- Pulls a welding torch's neck into its conical seat, by hand, and pushes it out again when unscrewed. It is done and undone for years among spatter and fume.
- Measured from the nut's rear face: the seat's male thread, M32 × 1.5, enters by 6 mm.
- The neck has a flange 30 mm across, whose front face lies at 13 mm when tight. Ahead of it the neck is 26 mm across.
- A snap ring on the neck, 29.6 mm across, has its rear face at 15.7 mm.
- A plastic grip is moulded round the outside and must neither turn nor slide on it. It leaves room for 38 mm diameter.
- Torque 5 N m, giving a pull of about 1 kN.
- Needed: 1,500 a year.

A fine thread that is worked by hand has to stay clean and must not rust, so the nut is of stainless steel 303, which also turns well. It is made from bar in one piece, threaded, and knurled outside for the grip.

The thread is 10 mm long, and a 3 mm relief behind the lip lets the tool run out. The neck's 30 mm flange just passes through the thread's core of 30.4 mm and meets the lip.

That lip is 2.5 mm thick with a bore of 26.3 mm, which clears the neck by 0.15 mm a side. Under 1 kN it shears at 1,000 / (π × 32 × 2.5) = 4 MPa. Its other face, at 15.5 mm, stands 0.2 mm from the snap ring. So a tight nut doesn't press on the ring, and jacks the neck out as soon as it is unscrewed.

The outside is 36 mm. A 1 mm chamfer at the front gives the moulded plastic an edge to close over. That edge stops the grip only rearward: on a smooth outside it could still turn, or slide off forward. So a straight knurl, 113 grooves of 1 mm pitch and 0.4 mm depth, keeps it from turning: 5 N m is 280 N at the outside, or 0.5 MPa on the grooves' flanks. A ring groove across the knurl, 2 mm wide and 0.5 mm deep, keeps it from sliding. Both lie within the 36 mm, so well within the 38 mm, and leave at least 1.4 mm of wall.

The model, in FreeCAD:

```python
"""Neck nut."""

import FreeCAD as App
import Part
from FreeCAD import Vector

NUT_THREAD_D = 32
NUT_D, NUT_L, NUT_LIP, NUT_EDGE, NUT_THREAD_L = 36, 15.5, 13, 1, 10
NUT_RELIEF = (NUT_THREAD_L, NUT_LIP - NUT_THREAD_L, 32.3)
KNURL_COUNT, KNURL_DEPTH = 113, 0.4  # straight, 1 mm pitch: the grip can't turn
KNURL_RING = (7, 2, 35)  # across the knurl: the grip can't slide


def prism(points, direction):
    return Part.Face(Part.makePolygon(points + points[:1])).extrude(direction)


def half_section():
    """The face that the nut is revolved from, with its chamfers and grooves."""
    outer, thread, lip = NUT_D / 2, NUT_THREAD_D / 2, 26.3 / 2
    ring_z, ring_width, ring_d = KNURL_RING
    relief_z, relief_width, relief_d = NUT_RELIEF
    corners = [
        (outer - 0.3, 0),
        (outer, 0.3),
        (outer, ring_z),
        (ring_d / 2, ring_z),
        (ring_d / 2, ring_z + ring_width),
        (outer, ring_z + ring_width),
        (outer, NUT_L - NUT_EDGE),
        (outer - NUT_EDGE, NUT_L),
        (lip, NUT_L),
        (lip, NUT_LIP),
        (relief_d / 2, relief_z + relief_width),
        (relief_d / 2, relief_z),
        (thread, relief_z),
        (thread, 0.3),
        (thread + 0.3, 0),
    ]
    points = [Vector(r, 0, z) for r, z in corners]
    return Part.Face(Part.makePolygon(points + points[:1]))


nut = half_section().revolve(Vector(0, 0, 0), Vector(0, 0, 1), 360)
# the seam goes into a knurl groove, so that it splits no ridge
nut = nut.rotated(Vector(0, 0, 0), Vector(0, 0, 1), 160 / KNURL_COUNT)

# squares on their corners cut the knurl's V grooves
r = NUT_D / 2
groove = prism(
    [
        Vector(r - KNURL_DEPTH, 0, -1),
        Vector(r, -KNURL_DEPTH, -1),
        Vector(r + KNURL_DEPTH, 0, -1),
        Vector(r, KNURL_DEPTH, -1),
    ],
    Vector(0, 0, NUT_L + 2),
)
grooves = [
    groove.rotated(Vector(0, 0, 0), Vector(0, 0, 1), (i + 0.5) * 360 / KNURL_COUNT)
    for i in range(KNURL_COUNT)
]

result = nut.cut(grooves)
Part.show(result)
```
